The turning camera head of a small robot runs in two 6801 ball bearings, 21 mm outside and 5 mm wide, stacked directly under a 2 mm deck plate; this part houses them and hangs from the plate. The plate has an 18.5 mm hole on the pan axis and four M3 clearance holes on a 29 mm circle, and a standing cable guide is screwed up from below through two of the same four positions. Just under the plate, the 6 mm thick fork of the pan servo's mount sits round the housing on a 36.06 mm seat, and so sets the centre distance of the pan gears. A circlip turning below the bearings sweeps 18.1 mm, and a knock on the camera puts 2 N m of tilting moment, about 400 N a bearing, into the housing. Sixty are needed yearly.

The bearings need one true bore square to the mounting face, so I turn both in a single chucking from 6061 bar. Printed plastic would creep under the bearing fit.

The seat is 20.99 mm across and 10 mm deep, a light press for both outer rings. A 2 mm lip with a 19 mm bore holds them from below and clears the circlip by 0.45 mm. The deck's smaller hole shuts them in from above, so no second retainer is needed.

Four M3 threads run right through the 12 mm height. The deck's screws use their upper ends, and the cable guide's screws two of the lower ones. With an outside diameter of 36 mm, each thread keeps 2.5 mm of metal towards the bearings and 2 mm outside. That outside also centres the servo mount's fork, with 0.06 mm of play, so I turn it in the same chucking as the bore.

CAD program (build123d, mm):

```python
"""Pan base. z = 0 lies on the deck, which closes the bearing seat."""

import math
from build123d import *

M3 = 3
BEARING_D = 21
BEARING_W = 5
BASE_D = 36
BASE_H = 12
BASE_LIP_D = 19
BASE_PCD = 29
BASE_EDGE = 0.4
BASE_SEAT = BEARING_D - 0.01
FROM_TOP = (Align.CENTER, Align.CENTER, Align.MAX)


def ring_of(pcd, count=4, start=45):
    return [(pcd / 2 * math.cos(a), pcd / 2 * math.sin(a)) for a in (math.radians(start + 360 * k / count) for k in range(count))]


with BuildPart() as base:
    Cylinder(BASE_D / 2, BASE_H, align=FROM_TOP)
    CounterBoreHole(BASE_LIP_D / 2, BASE_SEAT / 2, 2 * BEARING_W)
    chamfer(base.edges().filter_by(GeomType.CIRCLE).group_by(Axis.Z)[-1], BASE_EDGE)
    with Locations(ring_of(BASE_PCD)):
        Hole(M3 / 2)

result = base.part
```
